- Keeps spray and wash water out of a motor controller, between its flat metal base and its plastic lid.
- Both flanges are 180 × 76 mm with 7 mm corners. Datum: their centre.
- The base has two windows for the leads, 36 × 34 mm, centred at x ±62, y 0.
- Four M4 screws pass through at x ±82, y ±31 and pull the lid down. They also clamp the whole controller to its arm.
- The lid's hollow begins 147.6 × 67.6 mm wide. The circuit board inside is 140 × 64 mm.
- The closed joint is 0.8 mm high.
- Base near 100 °C at worst. Fertiliser and pesticide outside.
- Opened by dealers for repair and closed again.
- 120,000 a year.

A flat joint and a lid that gets reopened call for a loose flat gasket; a bead of sealant would have to be scraped off at each repair. Silicone takes the base's heat and stays soft, but as solid sheet it is still too stiff for this plastic lid, whose screws stand 164 mm apart along the sides. I use closed-cell silicone sponge.

I cut it 1.5 mm thick, which the 0.8 mm joint squeezes by 47%. In sponge that takes about 0.2 MPa, or 0.9 N per mm of side. The lid, a hood 27 mm high with 2.2 mm walls, bows about 0.13 mm midway under that load, and 0.57 mm of squeeze is left there. Solid silicone of 40 Shore A, 1 mm thick and compressed by 20%, would take about 2.5 MPa, or 10 N per mm: the lid would bow about 1.5 mm against a squeeze of only 0.2 mm, and the middle of the long sides would not seal. The outline follows the flanges. The opening is 147 × 67 mm with 5 mm corners: 0.3 mm inside the lid's hollow all round, so the whole flange bears on rubber, and still clear of the board. That leaves 4.5 mm of width along the sides and 16.5 mm at the ends, of which about 10 mm has metal under it beside the lead windows.

The screw holes are 9.5 mm and lie in the wide ends, with about 4 mm of material toward the opening and more than 2 mm toward the outside. Each takes a stainless M4 washer (ISO 7089, 9 mm across and 0.8 mm thick), which stops the lid at 0.8 mm and carries the screws' force; without it they would crush the sponge. The washers are loose, four to a controller, and a dealer who opens the lid must put them all back. The gasket is cut from sheet with a simple die.

The part in CadQuery (millimetres):

```python
"""Controller gasket."""

import cadquery as cq

SIDES = (1, -1)
ESC_L = 180
ESC_W = 76
ESC_SCREWS = [(sx * 82, sy * 31) for sx in SIDES for sy in SIDES]
SEAL_T = 1.5  # closed-cell silicone sponge, free; the joint squeezes it to 0.8
WASHER_HOLE = 9.5  # round the M4 washers that stop the lid

plan = cq.Workplane("XY").box(ESC_L, ESC_W, SEAL_T, centered=(True, True, False)).edges("|Z").fillet(7)
opening = cq.Workplane("XY").box(147, 67, SEAL_T, centered=(True, True, False)).edges("|Z").fillet(5)
holes = cq.Workplane("XY").pushPoints(ESC_SCREWS).circle(WASHER_HOLE / 2).extrude(SEAL_T)

gasket = plan.cut(opening).cut(holes)

result = gasket
```
